We need one angle that ties upright plastic parts to a robot's frame. Four hold the legs of a 16 L tank and two hold a cover, so 12,000 a year.

Take the point midway between its two base holes, on top of the plastic pad it stands on, as origin. The pad has 4.8 mm holes 16 mm apart, over M4 threads in a steel plate. It is 32 mm wide and reaches 9 mm inward from the holes.

The upright parts bear on a face that leans inward by 1.3 degrees. At 74 mm up this face is 15 mm outward of the origin, and there an M4 screw arrives from outside; nobody can reach behind. A tank leg is a channel, 33 mm wide inside, coming down from 114 mm up.

Worst load: 150 N upward at that face. Leaking disinfectant may wet it.

A strip of 3 mm stainless steel 304, laser cut, bent once and left unplated, carries the load. It is 30 mm wide, which leaves 1.5 mm on each side inside the tank leg's channel. The bend goes 1.3 degrees past square, so that the upright lies flat against the leaning parts instead of touching along one edge.

Because nobody can hold a nut behind it, the upright has its own M4 thread at 74 mm, and it ends 10 mm higher. The foot has two 4.5 mm holes and stops 8 mm inside them, on the pad.

The 150 N pull acts 15 mm outward of the base screws. That bends the foot with 2.25 N m across the two holes, where 21 mm of width is left: 71 MPa, about a third of the 210 MPa yield of stainless steel 304. Zinc-plated mild steel would carry that too, but it isn't enough against leaks: disinfectants with chlorine or peracid eat the zinc, and then the steel rusts. Chlorine that dries on stainless steel can still pit it, so rinse the angle after a leak. Drive the M4 screw slowly and by hand, or it may seize, stainless in stainless. Don't grease it: that would spoil its thread locking and could crack the ABS cover.

The part in build123d (millimetres):

```python
"""Housing bracket, drawn where a front one stands in the robot, but at x = 0: z = 0 is the floor and +y points outward. The brief's origin lies at (0, 105, 376)."""

import math
from build123d import *

WALL = 3  # covers and tank
THIN = 2.5  # small mouldings
SEAM = 0.4
DIP_Z = 398
UPSTAND = (WALL + SEAM, WALL + SEAM + THIN)
HOUSING_Z = (DIP_Z, 720)
HOUSING_PLAN = (170, -185, 127)  # half width, rear and front at its foot
HOUSING_DRAFT = 1.3
BRACKET_W, BRACKET_T, BRACKET_TOP, BRACKET_TAP = 30, 3, 460, (0, 450)  # stainless steel 304, unplated, because disinfectant may wet it
BRACKET_TOE, BRACKET_HOLES = 97, [(-8, 105), (8, 105)]
PLATE_T = 4  # the steel plate under the pad
TOP_Z = (368, 368 + PLATE_T)
BRACKET_Z = TOP_Z[1] + 4
LOW = (Align.CENTER, Align.CENTER, Align.MIN)
CUT = Mode.SUBTRACT


def tan(degrees):
    return math.tan(math.radians(degrees))


def pins(spots, d, start, end, draft=0, mode=Mode.ADD, on=Plane.XY):
    """A round boss or hole at each spot, d across at start and narrowing by the draft angle toward end."""
    length, way = abs(end - start), on.z_dir * math.copysign(1, end - start)
    with Locations(*[Plane(on.from_local_coords((x, y, start)), on.x_dir, way) for x, y in spots]):
        if draft:
            Cone(d / 2, d / 2 - length * tan(draft), length, align=LOW, mode=mode)
        else:
            Cylinder(d / 2, length, align=LOW, mode=mode)


SIDE = Plane.YZ
FRONT_WALL = Plane((0, HOUSING_PLAN[2] + HOUSING_Z[0] * tan(HOUSING_DRAFT), 0), (-1, 0, 0), (0, 1, tan(HOUSING_DRAFT)))  # lies in the front face of the housing, the brief's cover


def bent_strip(points, t, radius, on=Plane.XZ):
    """The section of a strip of thickness t bent at each inner point of its middle line."""
    with BuildSketch(on) as section:
        with BuildLine() as middle:
            FilletPolyline(*points, radius=radius + t / 2)
        trace(middle.line, t)
    return section.sketch


BRACKET_FACE = FRONT_WALL.offset(-UPSTAND[1])


def bracket_y(z):
    """Of the upright's outer face, which leans with the housing's wall."""
    return HOUSING_PLAN[2] - UPSTAND[1] - (z - HOUSING_Z[0]) * tan(HOUSING_DRAFT)


def bracket_line():
    """(y, z) along the middle of the strip: toe, corner and top."""
    foot = BRACKET_Z + BRACKET_T / 2
    return [(BRACKET_TOE, foot), *[(bracket_y(z) - BRACKET_T / 2, z) for z in (foot, BRACKET_TOP)]]


with BuildPart() as bracket:
    extrude(bent_strip(bracket_line(), BRACKET_T, BRACKET_T, SIDE), BRACKET_W / 2, both=True)
    pins(BRACKET_HOLES, 4.5, BRACKET_Z, BRACKET_Z + BRACKET_T, mode=CUT)
    pins([BRACKET_TAP], 4, 1, -BRACKET_T - 1, mode=CUT, on=BRACKET_FACE)  # M4

result = bracket.part
```
